- Rear cover of an electrics tower. It also holds the fan, the main switch and the mains inlet.
- Datum: middle of the opening, on the frame's outer face; x across, y up.
- Opening: 449 wide, 1079 high, in a frame of 38 mm tube.
- Corner tabs, 20 square, tapped M4 at (±214.5, ±529.5), faces 1.2 behind the datum.
- Fan, on the inside: middle (0, 407.5), 120 square, bore 115.6, M4 screws on a 105 square. Fingers must not reach it.
- Switch: middle (0, 187.5), neck 44 across, M4 screws at x ±29.
- Inlet, IEC 60309: middle (0, -442.5), shroud 57 across, M4 screws on a 58 square. A 32 A plug is pushed in and pulled out by hand.
- The three units weigh 0.5 kg together.
- Studs M5 x 12, welded to the cover's inside, x to the right as seen from outside: one at (0, -382.5) for the earth strap to the frame, three at (13, -232.5), (13, 27.5) and (60, 227.5) for cable clips.
- Dry room air.
- Needed: 40 a year.

Three bought units share one tall cover, so the work is mostly in the cut-outs. A laser cuts them all in one setting from 1.21 mm DC01; the sheet is then folded, the four studs are welded to its inside, and it is powder coated with the studs masked. The cover carries mains, and paint would part it from its earth strap. The model leaves the studs out.

The panel is 446 x 1076 mm, 1.5 mm clear of the frame on every side. Its edges are folded back 14 mm, which keeps a sheet over a metre high from flapping and supports it near the inlet, where the plug is pushed and pulled. The corners stay flat for 20 mm, to rest on the tabs.

In front of the fan there is a grille instead of an open hole: twelve upright slots, 4 mm wide, that fill a 112 mm circle inside the fan's 115.6 mm bore. Air passes and fingers don't. The switch gets a 44.5 mm hole and the inlet one of 58 mm, each slightly larger than the neck that it takes. All screw holes are 4.5 mm for M4.

The model, in build123d:

```python
"""Tower rear panel."""

from build123d import *

X, Y, Z, ORIGIN = Vector(1, 0, 0), Vector(0, 1, 0), Vector(0, 0, 1), Vector(0, 0, 0)
UP = (Align.CENTER, Align.CENTER, Align.MIN)
CUT = Mode.SUBTRACT
SIDES = (-1, 1)
CLEAR = {3: 3.4, 4: 4.5, 5: 5.5, 6: 6.6}
WIDTH, DEPTH, HEIGHT = 1130, 600, 1250
BAY_W, BAY_TOP, FRAME_Z = 605, 785, 95
TUBE = 38
PANEL_T = 1.21
FLOOR_T = 1.9
TAB_T = 4.76
DECK_T = 12.7
SILL_Z, LINTEL_Z, EAVE_Z, DECK_Z = FRAME_Z + TUBE, BAY_TOP - TUBE, HEIGHT - TUBE, BAY_TOP + DECK_T
SIDE_OPEN, BAY_OPEN, TOWER_OPEN = DEPTH - 2 * TUBE, BAY_W - TUBE, WIDTH - BAY_W - 2 * TUBE
BAY_X = (TUBE + BAY_W) / 2
TOWER_X = (BAY_W + WIDTH) / 2
MID_Y = DEPTH / 2
GAP = 1.5
PANEL_FOLD = 14
TAB = 20
VENT_WIDE = 4
FAN_Z, FAN_HOLES, ISOLATOR_Z, MAINS_Z, REAR_SCREWS = 1080, 105, 860, 230, 58
SHROUD_D = 57


def place(origin, z=Z, x=None):
    """A place whose z and x axes point as given."""
    return Plane(origin, x_dir=x, z_dir=z).location


def on_wall(origin, outward):
    """A place on an upright face: z outward, y up."""
    return place(origin, outward, Z.cross(outward))


def seen_from(where, point):
    """A point of the machine in the coordinates of a place."""
    return Plane(where).to_local_coords(Vector(point))


def spot(where, x=0, y=0, z=0):
    """A point of a place in the coordinates of the machine."""
    return (where * Pos(x, y, z)).position


def corners(w, h=None, z=0):
    return [Vector(i * w / 2, j * (h or w) / 2, z) for j in SIDES for i in SIDES]


def block(xs, ys, zs, mode=Mode.ADD):
    with Locations((min(xs), min(ys), min(zs))):
        Box(*(abs(b - a) for a, b in (xs, ys, zs)), align=Align.MIN, mode=mode)


def rod(d, length, way, *starts, mode=Mode.ADD):
    with Locations(*[place(start, way) for start in starts or [ORIGIN]]):
        Cylinder(d / 2, length, align=UP, mode=mode)


def drill(d, depth, way, *starts):
    rod(d, depth, way, *starts, mode=CUT)


def slab(w, h, r, z0, z1, mode=Mode.ADD, at=(0, 0)):
    """A rectangle with round corners, from z0 to z1."""
    with BuildSketch(Plane.XY.offset(z0)) as outline:
        with Locations(at):
            RectangleRounded(w, h, r)
    extrude(outline.sketch, z1 - z0, mode=mode)


def obround(length, w, turn, z0, z1, *middles, mode=Mode.ADD):
    with BuildSketch(Plane.XY.offset(z0)) as outline:
        with Locations(*middles):
            SlotOverall(length, w, rotation=turn)
    extrude(outline.sketch, z1 - z0, mode=mode)


def folded(plane, points, t, wide):
    """Sheet whose middle runs through the points, bent to an inside radius of one thickness."""
    with BuildSketch(plane) as section:
        with BuildLine():
            FilletPolyline(*points, radius=1.5 * t)
        trace(line_width=t)
    extrude(section.sketch, wide / 2, dir=plane.z_dir, both=True)


def tray(w, h, t, fold, ear=0, turns=(0, 90, 180, 270)):
    """A panel with its face on z = 0 and its edges folded back; ears are flat corners that take the screws."""
    root = 2.5 * t
    if ear:
        slab(w, h, 1, -t, 0)
    else:
        block((root - w / 2, w / 2 - root), (root - h / 2, h / 2 - root), (-t, 0))
    for turn in turns:
        along, out = (w, h / 2) if turn % 180 == 0 else (h, w / 2)
        length = along - 2 * (ear or root)
        if ear:
            with Locations(Rot(0, 0, turn) * Pos(0, out, 0)):
                Box(length + 2 * t, 2 * root, 4 * t, mode=CUT)  # bend reliefs
        folded(Plane.YZ.rotated((0, 0, turn)), [(out - root, -t / 2), (out - t / 2, -t / 2), (out - t / 2, -fold)], t, length)


def opening(x, y, outward, w, z0, z1):
    return on_wall((x, y, (z0 + z1) / 2), outward), w, z1 - z0


OPENINGS = {
    "End panel-1": opening(0, MID_Y, -X, SIDE_OPEN, SILL_Z, LINTEL_Z),
    "Tower left panel-1": opening(BAY_W, MID_Y, -X, SIDE_OPEN, DECK_Z + GAP, EAVE_Z),
    "Upper right panel-1": opening(WIDTH, MID_Y, X, SIDE_OPEN, BAY_TOP, EAVE_Z),
    "Lower right panel-1": opening(WIDTH, MID_Y, X, SIDE_OPEN, SILL_Z, LINTEL_Z),
    "Bay rear panel-1": opening(BAY_X, DEPTH, Y, BAY_OPEN, SILL_Z, LINTEL_Z),
    "Tower rear panel-1": opening(TOWER_X, DEPTH, Y, TOWER_OPEN, SILL_Z, EAVE_Z),
    "Partition-1": opening(BAY_W, MID_Y, -X, SIDE_OPEN, SILL_Z, LINTEL_Z),
}
PANEL_AT = {name: where for name, (where, _, _) in OPENINGS.items()}
PANEL_SHEET = {name: FLOOR_T if name in ("Partition-1", "Bay rear panel-1") else PANEL_T for name in OPENINGS}  # this cover is PANEL_T thick
FAN_AT, ISOLATOR_AT, MAINS_AT = (on_wall((TOWER_X, DEPTH, z), Y) for z in (FAN_Z, ISOLATOR_Z, MAINS_Z))
REAR_UNIT_SCREWS = [*[FAN_AT * Pos(corner) for corner in corners(FAN_HOLES)], *[ISOLATOR_AT * Pos(side * REAR_SCREWS / 2, 0) for side in SIDES],
                    *[MAINS_AT * Pos(corner) for corner in corners(REAR_SCREWS)]]


def flush_panel(name):
    _, w, h = OPENINGS[name]
    tray(w - 2 * GAP, h - 2 * GAP, PANEL_SHEET[name], PANEL_FOLD, ear=TAB)
    drill(CLEAR[4], PANEL_SHEET[name], -Z, *corners(w - TAB, h - TAB))


def pierce(where, d, *points):
    """Holes through a panel at points of the machine."""
    drill(d, TAB_T, -Z, *[seen_from(where, point) for point in points])


def grille(d, middle):
    """Upright slots that fill a circle, but for a bar down its middle."""
    pitch = 2 * VENT_WIDE
    last = pitch * int((d - pitch) / 2 / pitch)
    for x in [x for x in range(-last, last + 1, pitch) if x]:
        obround(round((d**2 - 4 * x**2) ** 0.5), VENT_WIDE, 90, -FLOOR_T, 0, (middle.X + x, middle.Y), mode=CUT)


where = PANEL_AT["Tower rear panel-1"]
with BuildPart() as panel:
    flush_panel("Tower rear panel-1")
    grille(112, seen_from(where, FAN_AT.position))
    pierce(where, CLEAR[4], *map(spot, REAR_UNIT_SCREWS))
    pierce(where, 44.5, ISOLATOR_AT.position)
    pierce(where, SHROUD_D + 1, MAINS_AT.position)

result = panel.part
```
